A control box hangs on the flat side of a machine's pedestal. This part carries the circuit board and the power supply, and holds the cover. Sizes are in mm from the box's centre on the pedestal's face (across, up).

- Pedestal: M5 threads at −26 and +38 across, ±153 up. Between them is an opening 64 wide, from −125 to +115 up.
- Cover: 108 x 294 outside, 1.5 thick. M4 screws hold it at both ends, 44 left of centre and 13 off the face. A third enters its right side at −56 up, 14 off the face. The mains inlet, fuse, power switch, stop button, lamps and buzzer sit in the cover, which has an earth stud of its own. Cover and chassis are both painted.
- Circuit board: four holes, 82 x 140 apart, centred at (0, 65).
- Power supply: M3 threads in its back at (0, −67) and (0, −117).
- Leads pass into the pedestal at (0, −25.5) through a 28 hole.
- 220 V mains inside, so the metal must be earthed.
- The box is wired on the bench, then hung.
- Volume: 400 a year.

Bench wiring calls for one flat plate that carries the board and the supply and can still be screwed on afterwards. The plate therefore runs 13 mm past the cover at each end, and the four M5 screws sit out there.

Beside these tabs, a 16 mm wide ear is bent up at each end. The ears lie outside the cover's ends and take two of its screws. A 20 mm wide lip on the right lies inside the cover and has a clinch nut for the third. The ears stand 295 mm apart, 1 mm more than the cover's length. At just 294 mm, four coats of paint, some 0.07 mm each, would make the cover about 0.3 mm too long to drop in. The other 0.7 mm is for the bends, which can put the cover and the ears some 0.3 mm out each. The screws draw the cover's ends out to the ears.

The supply is screwed on from behind. Its screw heads lie within the pedestal's opening, so the plate still sits flat. The board stands on four pressed-in standoffs in 4.2 mm holes. A 4 mm hole beside the lead opening takes the earth stud.

The part is 1.5 mm DC01, laser-cut and bent from one blank. Steel holds the pressed studs and nuts well.

CAD program (build123d, mm):

```python
"""Chassis."""

from functools import cache
from build123d import *

SHEET = 1.5
BEND_R = 1.5
CLEAR = {3: 3.4, 4: 4.5, 5: 5.5, 6: 6.6, 8: 9, 10: 11}
BOX_W = 108
BOX_L = 294
BOX_TAB = 12
COVER_PLAY = 0.5  # between the cover and each ear, for the paint and the bends
BOARD_AT = (0, 65)
BOARD_HOLES = (82, 140)
SUPPLY_AT = (0, -92)
BOX_WIRES_AT = (0, -25.5)
WIRES_HOLE = 28
BOX_LIP = (-66, -46, 24)  # for the cover's side screw: from, to, high
PX = (1, 0, 0)
PZ = (0, 0, 1)
NZ = (0, 0, -1)
BELOW = (Align.CENTER, Align.CENTER, Align.MAX)
SIDES = (-1, 1)


def on(x, y, z, way=PZ, across=None):
    """A place on a face: its z axis points out of the face."""
    return Location(Plane((x, y, z), x_dir=across, z_dir=way))


CHASSIS_SCREWS = [on(x, side * (BOX_L + BOX_TAB) / 2, SHEET) for x in (-26, 38) for side in SIDES]
LID_SCREWS = [*(on(-BOX_W / 2 + 10, side * (BOX_L / 2 + COVER_PLAY + SHEET), 13, (0, side, 0)) for side in SIDES), on(BOX_W / 2, BOX_LIP[0] + 10, 14, PX)]
BOARD_POSTS = [Pos(BOARD_AT[0] + i * BOARD_HOLES[0] / 2, BOARD_AT[1] + k * BOARD_HOLES[1] / 2) for i in SIDES for k in SIDES]
SUPPLY_SCREWS = [on(SUPPLY_AT[0], SUPPLY_AT[1] + side * 25, 0, NZ) for side in SIDES]
BOX_EARTH = on(-42, BOX_WIRES_AT[1], 0, PZ, PX)


def sunk(places, d, depth):
    """Flat-bottomed holes, from each place down its z axis."""
    with Locations(*places):
        Cylinder(d / 2, depth, align=BELOW, mode=Mode.SUBTRACT)


def lowered(places, by):
    return [place * Pos(0, 0, -by) for place in places]


def outline(plane, corners):
    """A sketch through corners (u, v) or (u, v, radius)."""
    area = sum(a[0] * b[1] - b[0] * a[1] for a, b in zip(corners, [*corners[1:], corners[0]]))
    with BuildSketch(plane, mode=Mode.PRIVATE) as sketch:
        Polygon(*(corner[:2] for corner in corners[::1 if area > 0 else -1]), align=None)
        for u, v, *radius in corners:
            if radius:
                fillet(sketch.vertices().sort_by_distance((u, v, 0))[0], radius[0])
    return sketch.sketch


def folded(plane, line, thickness=SHEET, radius=BEND_R):
    """The section of a bent sheet: line is one face, and the metal lies to its left."""
    ways = [(Vector(b) - Vector(a)).normalized() for a, b in zip(line, line[1:])]
    near, far = [], []
    for point, before, after in zip(line, [ways[0], *ways], [*ways, ways[-1]]):
        shift = Vector(PZ).cross(before + after) * (thickness / (1 + before.dot(after)))
        turn = before.cross(after).Z
        radii = [(radius + thickness * (turn > 0),), (radius + thickness * (turn < 0),)] if abs(turn) > 1e-6 else [(), ()]
        near.append((*point, *radii[0]))
        far.append((point[0] + shift.X, point[1] + shift.Y, *radii[1]))
    return outline(plane, near + far[::-1])


def at_x(x):
    return Plane.YZ.offset(x)


def at_y(y):
    """A plane for sketches in x and z; it extrudes toward -y."""
    return Plane.XZ.offset(-y)


CLINCH_HOLE = 5.4  # for M4 clinch nuts


@cache
def make_chassis():
    """A back plate with two ears and a lip that hold the box cover."""
    left, right, end, zone = -BOX_W / 2 + 2, BOX_W / 2 - 2 * SHEET - BEND_R, BOX_L / 2 + COVER_PLAY + SHEET, SHEET + BEND_R
    tab = [(left, end - zone), (left + 19, end - zone), (left + 19, BOX_L / 2 + BOX_TAB + 1, 3), (right, BOX_L / 2 + BOX_TAB + 1, 3)]
    with BuildPart() as part:
        extrude(outline(Plane.XY, tab + [(x, -y, *r) for x, y, *r in tab[::-1]]), SHEET)
        extrude(folded(at_x(left), [(-end, 20), (-end, 0), (end, 0), (end, 20)]), 16)
        first, last, high = BOX_LIP
        extrude(folded(at_y(last), [(0, 0), (BOX_W / 2 - SHEET, 0), (BOX_W / 2 - SHEET, high)]), last - first)
        sunk(CHASSIS_SCREWS, CLEAR[5], SHEET)
        sunk(LID_SCREWS[:2], CLEAR[4], SHEET)
        sunk(lowered(LID_SCREWS[2:], SHEET), CLINCH_HOLE, SHEET)
        sunk(lowered(BOARD_POSTS, -SHEET), 4.2, SHEET)
        sunk(lowered([BOX_EARTH], -SHEET), 4, SHEET)
        sunk(SUPPLY_SCREWS, CLEAR[3], SHEET)
        sunk([on(*BOX_WIRES_AT, SHEET)], WIRES_HOLE, SHEET)
    return part.part


result = make_chassis()
```
